To free a drone's detachable wing, the user draws a 3 × 16 mm steel pin 5 mm aft with a fingertip, and this part carries the pin and gives the finger its hold. From the axis of the wing's spar sleeve, the housing's channel runs from 11 to 34 mm aft, is 8.6 mm wide, has its floor 4.25 mm below the axis and is open on top, where its walls end 7 mm above the axis; a 5 mm spring on the axis pushes forward with 4.5 to 8 N, and when locked the pin's tip must stand 2.5 mm short of the axis. Above lies a wing skin, its underside about 14.6 mm and its outside 16 mm over the axis, with an 18 × 9 mm slot centred 27.5 mm aft; with two on each aircraft, 300 are made a year, for outdoor use.

The sleeve takes the wing's pull through the steel pin, so the slider only has to resist the spring and a finger. Solid printed ASA is enough and needs no tool.

The body is 18 mm long in a 23 mm channel, which sets the 5 mm travel with a stop at each end. It is 8 mm wide, with 0.3 mm play on each side. The pin is bonded 7.5 mm deep in a 3.1 mm hole, which leaves 8.5 mm standing out to reach through sleeve and spar.

Above the channel the head widens to 13 mm. That is wider than the 9 mm slot, so the skin keeps the slider in. The flanks slope outwards by 2.5 mm over 3 mm of height, so they print without support when the part stands on its sole. A 7 mm round knob rises through the slot and ends about 1 mm proud of the skin, enough for a fingertip.

CAD program (CadQuery, mm):

```python
"""Bolt slider."""

import cadquery as cq

LOCK_KNOB = -25
LOCK_FRONT = -11
LOCK_BACK = -29

slider = (
    cq.Workplane("XY", origin=(LOCK_BACK, 0, -4))
    .box(LOCK_FRONT - LOCK_BACK, 8, 11, centered=(False, True, False))
)

shoulders = (
    cq.Workplane("YZ", origin=(LOCK_BACK, 0, 0))
    .polyline([(-4, 7), (4, 7), (4, 8), (6.5, 11), (6.5, 13.7), (-6.5, 13.7), (-6.5, 11), (-4, 8)])  # its shoulders run under the skin
    .close()
    .extrude(LOCK_FRONT - 6 - LOCK_BACK)
)

knob = cq.Workplane("XY", origin=(LOCK_KNOB + 0.5, 0, 13.7)).circle(3.5).extrude(3.3)

bore = cq.Workplane("YZ", origin=(LOCK_FRONT, 0, 0)).circle(3.1 / 2).extrude(-7.5)

result = slider.union(shoulders).union(knob).cut(bore)
```
